All supply lines enter a robot's base through this rear plate, which must keep out dust and splashes to IP54; 250 are made a year. From its centre, the base offers a 92 × 152 mm face with a 70 × 130 mm opening and M4 threads at (±41.5, 0 and ±67) mm. The plate carries a connector centred 18 mm below the middle (35 × 60 mm body, four M4 on 32 × 83 mm), an M8 × 1 air union 27.5 mm to the side and 18 mm above, an M4 earth screw inside, and, 46.5 mm above the middle, a battery board inside on four M3 (59 × 25 mm) with a 70 × 35 mm access lid outside on four M3 (46 × 28 mm).

Threads that go right through would each be a leak. The edge is 4 mm thick, but a 67 × 127 mm pad behind it reaches 8 mm into the box, which has a 70 × 130 mm opening. That makes 12 mm of metal, enough for the connector, lid, board and earth threads to stay blind. Only the air union's thread goes through, and the union brings its own sealing ring.

Grooves 1 mm deep run round the pad, the connector's cut-out and the battery window. Foam 1.5 mm thick is squeezed by a third in them, while the screws clamp metal on metal, so the squeeze does not depend on tightening. The stepped thickness and the grooves on both faces call for milling, from 6061-T6 bar.

The model, in CadQuery:

```python
"""Connector plate. The origin is the centre of the face that seats on the box; z looks out of the box, and y points down."""

import math
import cadquery as cq

GASKET = 1
PITCH = {3: 0.5, 4: 0.7}
CLEAR = {4: 4.5}
DRILL_POINT = 140
RUNOUT = 3  # pitches that a tap drill goes beyond the thread


def tapped(holes, d, depth):
    """Tapped holes, with their tap drill's runout and point, at the points of a workplane that faces out of the metal."""
    core = d - PITCH[d]
    core_depth = depth + RUNOUT * PITCH[d]
    point = core / 2 / math.tan(math.radians(DRILL_POINT / 2))
    tool = (
        cq.Workplane("XZ")
        .polyline([
            (0, 0), (d / 2, 0), (d / 2, -depth),
            (core / 2, -depth), (core / 2, -core_depth), (0, -core_depth - point),
        ])
        .close()
        .revolve(360, (0, 0), (0, 1))
        .val()
    )
    return holes.eachpoint(lambda loc: tool.moved(loc), True)


BOX_HALF = 46
BOX_BOTTOM = 10
BOX_TOP = 162
BOX_CORNER = 9
CONNECTOR_PLATE, CONNECTOR_PAD = 4, 8  # the pad reaches into the box, so that only the air union's thread goes through
BOX_SCREWS = (2 * (BOX_HALF - 4.5), (BOX_TOP - BOX_BOTTOM) / 2 - 9)
INLET_AT = 18
INLET_CUTOUT = (35, 60, 3)
INLET_HOLES = (32, 83)
BOARD_HOLES = (59, 25)
BOARD_AT = -46.5
CELL_WINDOW = (59, 18, 2.5)
CELL_GROOVE = 2.5
CELL_LID_HOLES = (46, 28)
BOX_OUTLINE = (2 * BOX_HALF, BOX_TOP - BOX_BOTTOM, BOX_CORNER)
PAD_OUTLINE, PAD_GROOVE, INLET_GROOVE = (67, 127, 5), 5, 3  # the gaskets lie in grooves, and the screws clamp metal on metal
OPENINGS = [(INLET_AT, INLET_CUTOUT, INLET_GROOVE), (BOARD_AT, CELL_WINDOW, CELL_GROOVE)]
PLATE_AIR = (27.5, -18)
PLATE_EARTH = (-27, -16)


def grown(outline, by):
    """A rounded rectangle (wide, high, radius), larger all round."""
    wide, high, radius = outline
    return wide + 2 * by, high + 2 * by, radius + by


def block(outline, z, height, y=0):
    """A rounded rectangle (wide, high, radius) that stands on z."""
    wide, high, radius = outline
    return cq.Workplane("XY", origin=(0, y, z)).rect(wide, high).extrude(height).edges("|Z").fillet(radius)


def outside(x, y):
    """The plate's outer face, seen from outside."""
    return cq.Workplane("XY", origin=(x, y, CONNECTOR_PLATE))


def inside(x, y):
    """The pad's face, seen from inside the box."""
    return cq.Workplane(cq.Plane(origin=(x, y, -CONNECTOR_PAD), xDir=(1, 0, 0), normal=(0, 0, -1)))


plate = (
    block(BOX_OUTLINE, 0, CONNECTOR_PLATE)
    .cut(block(grown(PAD_OUTLINE, PAD_GROOVE), 0, GASKET))
    .union(block(PAD_OUTLINE, -CONNECTOR_PAD, CONNECTOR_PAD + GASKET))
)
for y, opening, groove in OPENINGS:
    plate = (
        plate
        .cut(block(opening, -CONNECTOR_PAD, CONNECTOR_PLATE + CONNECTOR_PAD, y))
        .cut(block(grown(opening, groove), CONNECTOR_PLATE - GASKET, GASKET, y))
    )

plate = (
    plate
    .copyWorkplane(outside(0, 0))
    .rarray(*BOX_SCREWS, 2, 3)
    .hole(CLEAR[4])
    .copyWorkplane(outside(0, 0))
    .pushPoints([PLATE_AIR])
    .hole(8)
    .cut(tapped(outside(0, INLET_AT).rarray(*INLET_HOLES, 2, 2), 4, 8))
    .cut(tapped(outside(0, BOARD_AT).rarray(*CELL_LID_HOLES, 2, 2), 3, 7))
    .cut(tapped(inside(*PLATE_EARTH).pushPoints([(0, 0)]), 4, 7.5))
    .cut(tapped(inside(0, BOARD_AT).rarray(*BOARD_HOLES, 2, 2), 3, 7))
)

result = plate
```
